Background: a water cannon turns on two identical pipe joints. Each has a housing closed by this cap, which holds a bearing against water thrust. Take z from the cap's outer face inward, and angles about the axis.

Requirements:
- Closes a 95 mm cavity at z = 20, onto six M4 threads on a 105 mm circle, at 30° and every 60° after.
- Holds the outer ring of a 70 × 90 × 10 bearing from z = 8 to 18, against 4.2 kN outward.
- Lets a 76 mm spigot turn through it, with a 76 × 2 mm O-ring against dust.
- A fixed neck passes 1 mm off the outer face.
- On one joint, a stop arm 42 mm wide sits at 300°, 53.5 mm from the axis, on two M4 screws 31 mm apart at z = 12.5.
- On the other, two M6 stop screws stand 51.5 mm out at −14.3° and 139.9°, and take 1.1 kN sideways.
- Outdoors; 3,000 a year.

One cap serves both joints, so it carries the arm's seat and the stop-screw holes together. That costs a little drilling and saves a second part.

It is turned from 6061-T6 and anodised. The 90 mm bearing pocket and the 4 mm pilot that enters the cavity share one axis, which keeps the bearing true to the housing. The outer ring rests on a ledge from 84 to 90 mm, relieved inside so the inner ring runs free.

The thrust is 4.2 kN / 6 = 700 N a screw, about 80 MPa in an M4. Counterbores 7.5 mm deep sink the heads well clear of the passing neck and leave 12.5 mm of metal beneath them.

The arm's flat is milled between two screws; at 53.5 mm from the axis it comes out 42 mm wide, the arm's own width. The M6 holes stay blind and leave 3.5 mm to the bearing pocket.

CAD program (build123d, mm):

```python
"""Swivel cap."""

import math
from collections import namedtuple
from build123d import *

def sin(degrees):
    return math.sin(math.radians(degrees))


def cos(degrees):
    return math.cos(math.radians(degrees))


def tan(degrees):
    return math.tan(math.radians(degrees))


def polar(radius, angle, centre=(0, 0)):
    return centre[0] + radius * cos(angle), centre[1] + radius * sin(angle)


LOWEST = -35
HIGHEST = 85
OVERRUN = 3
EDGE = 0.5  # lead-in chamfers
SLIP = 0.05  # play of a pilot, taken off the spigot
PITCH = {3: 0.5, 4: 0.7, 5: 0.8, 6: 1, 8: 1.25, 10: 1.5}
CLEAR = {3: 3.4, 4: 4.5, 5: 5.5, 6: 6.6}
TILT_CLOCK = 137
MAIN_BEARING = (70, 90, 10)  # a radial 61814 in the housing; in the cap a four-point bearing, for the thrust of 4.2 kN: 3.6 from the water's pressure, 0.6 from a jet aimed down
BEARINGS_AT = (8, 58)
SPIGOT_D = 76
CAP_D, SPLIT, CAP_PILOT, CAP_FLAT, CAP_FLAT_ANGLE = 115, 20, 4, 53.5, 300
CAP_CIRCLE, CAP_SCREWS, CAP_SEAT = 105, range(30, 360, 60), 7.5
CAVITY_D = 95
RING_RELIEF = 84
DUST_AT = 2.5
DUST_GROOVE = (79.3, 2.65)
TILT_STOP_RADIUS, TILT_STOP_HEAD = 51.5, 10
ARM_Z = 6.5
ARM_T = 12
ARM_SCREWS = 15.5
STOP_LUG_Z = (-3, 12)
Bore = namedtuple("Bore", "at along d depth thread thread_depth flat pitch reamed", defaults=(0, 0, False, 0, False))
UP = (0, 0, 1)


def tapped(at, along, size, deep, drilled=0, pitch=0):
    step = pitch or PITCH[size]
    return Bore(at, along, round(size - step, 1), drilled or deep + 2 * step, size, deep, False, pitch)


def outline(corners):
    """A face from corners (x, y) or (x, y, radius)."""
    with BuildSketch(mode=Mode.PRIVATE) as sketch:
        with BuildLine():
            Polyline(*[c[:2] for c in corners], close=True)
        make_face()
        for x, y, *radius in corners:
            if radius and radius[0]:
                fillet(sketch.vertices().sort_by_distance((x, y, 0))[0], radius[0])
    face = sketch.sketch.face()
    return face if face.normal_at().Z > 0 else -face


def spin(outside, inside=(), at=Plane.XY, mode=Mode.ADD):
    """Revolves the profiles (diameter, z), both with z rising, about the plane's normal."""
    inside = inside or [(0, outside[0][1]), (0, outside[-1][1])]
    corners = [(p[0] / 2, *p[1:]) for p in [*outside, *inside[::-1]]]
    corners = [c for k, c in enumerate(corners) if c[:2] != corners[k - 1][:2]]
    revolve(at * (Plane.XZ * outline(corners)), Axis(at.origin, at.z_dir), mode=mode)


def barrel(d, low, high, edge=EDGE):
    return [(d - 2 * edge, low), (d, low + edge), (d, high - edge), (d - 2 * edge, high)]


def hollow(d, low, high, edge=EDGE):
    return barrel(d, low, high, edge) if not edge else [(d + 2 * edge, low), (d, low + edge), (d, high - edge), (d + 2 * edge, high)]


def groove(land, size, at):
    return [(land, at), (size[0], at), (size[0], at + size[1]), (land, at + size[1])]


def drill(bores):
    """Drills the holes; threads are plain, at their major diameter."""
    for b in bores:
        shape = [(b.thread, -1), (b.thread, b.thread_depth), (b.d, b.thread_depth)] if b.thread else [(b.d, -1)]
        shape += [(b.d, b.depth), (0, b.depth + (0 if b.flat else b.d / 2 / tan(59)))]
        spin(shape, at=Plane(b.at, z_dir=b.along), mode=Mode.SUBTRACT)


CAP_END = SPLIT + CAP_PILOT
CAP_OUT = [*barrel(CAP_D, 0, 0, 1)[:2], *barrel(CAP_D, 0, SPLIT)[2:], (CAVITY_D - 2 * SLIP, SPLIT), *barrel(CAVITY_D - 2 * SLIP, 0, CAP_END)[2:]]
CAP_BORE = SPIGOT_D + 0.4
CAP_IN = [*hollow(CAP_BORE, 0, 0)[:2], *groove(CAP_BORE, DUST_GROOVE, DUST_AT), (CAP_BORE, BEARINGS_AT[0] - 1), (RING_RELIEF, BEARINGS_AT[0] - 1), (RING_RELIEF, BEARINGS_AT[0]),
          (MAIN_BEARING[1], BEARINGS_AT[0]), *hollow(MAIN_BEARING[1], 0, CAP_END)[2:]]
CAP_HOLES = [Bore((*polar(CAP_CIRCLE / 2, a), 0), UP, d, deep, flat=True) for d, deep in ((7.5, CAP_SEAT), (CLEAR[4], SPLIT + 0.3)) for a in CAP_SCREWS]
ARM = Rot(0, 0, CAP_FLAT_ANGLE)
CAP_ARM_HOLES = [tapped((ARM * Pos(CAP_FLAT, y, ARM_Z + ARM_T / 2)).position, (*polar(-1, CAP_FLAT_ANGLE), 0), 4, 7, 8.2) for y in (-ARM_SCREWS, ARM_SCREWS)]
TILT_STOP_ANGLES = [end + 180 - TILT_CLOCK - math.degrees(math.asin(z / TILT_STOP_RADIUS))
                    for end, z in ((LOWEST - OVERRUN, STOP_LUG_Z[1] + TILT_STOP_HEAD / 2), (HIGHEST + OVERRUN, STOP_LUG_Z[0] - TILT_STOP_HEAD / 2))]
CAP_STOP_HOLES = [tapped((*polar(TILT_STOP_RADIUS, a), 0), UP, 6, 12) for a in TILT_STOP_ANGLES]  # for the tilt's stop screws

with BuildPart() as cap:
    spin(CAP_OUT, CAP_IN)
    with Locations(ARM * Pos(CAP_FLAT + 5, 0, SPLIT / 2)):  # seat of the stop arm
        Box(10, CAP_D, SPLIT + 2, mode=Mode.SUBTRACT)
    drill(CAP_HOLES + CAP_ARM_HOLES + CAP_STOP_HOLES)

result = cap.part
```
